Design the finger piece for the start lever of a small wooden wind-up vehicle. Measure from the lever's upright pivot axis and the lever's underside.

The lever is flat, 3 mm thick and 6.4 mm wide at its end, which lies 18.6 mm from the axis. A slot 2.92 mm wide runs in from that end along the centre line, to 16 mm from the axis. The vehicle's side wall has its outer face 8.4 mm from the axis, and the lever swings 40° to either side of square to that wall. The table is 18.7 mm below the lever.

A fingertip pushes it sideways with 2 to 3 N, usually reaching down from above. The customer fits it without glue or tools, and it shouldn't come off in use. 10,000 a year.

A finger pushing sideways wants an upright face, so the knob is a flat plate that stands on edge along the lever's centre line. It is laser-cut from 3 mm birch plywood, which the 2.92 mm slot grips.

The two pieces lap. A 3 mm high slot in the knob, 3.4 mm deep, takes the lever, while the lever's slot takes the rest of the knob. It slides on from outside. The plate is 17.8 mm high, with 11.9 mm above the lever's underside because the hand comes from above, and 5.9 mm below.

Its inner edge lies 12.6 mm from the axis. At both ends of the swing its corner still passes the wall by 0.3 mm. The body is 5.2 mm wide, so the slot alone would leave 1.8 mm behind the lever. A nose on the outer edge brings that to 3.3 mm.

The part in CadQuery (millimetres):

```python
"""Lever knob. x counts from the lever's pivot axis and y from the table, so the lever's underside lies at y = 18.7 (GEAR_Z)."""

import cadquery as cq

T = 3
GAP = 0.2  # between faces that pass each other
BOTTOM_Z = 15.5
GEAR_Z = BOTTOM_Z + T + GAP
LEVER_LAP = 16

knob = (
    cq.Workplane("XY")
    .polyline([(12.6, 12.8), (17.8, 12.8), (17.8, 17.6), (19.3, 18.8), (19.3, 21.6), (17.8, 22.8), (17.8, 30.6), (12.6, 30.6)])
    .close()
    .extrude(T / 2, both=True)
)
knob = knob.edges(cq.selectors.NearestToPointSelector((17.8, 30.6, 0))).fillet(1.5)
knob = knob.edges("|Z and (<X or <Y)").fillet(1)
knob = knob.edges("|Z and >X").fillet(0.8)

mortise = cq.Workplane("XY").box(2 * T, T, 2 * T).translate((LEVER_LAP - T, GEAR_Z + T / 2, 0))
knob = knob.cut(mortise)

result = knob
```
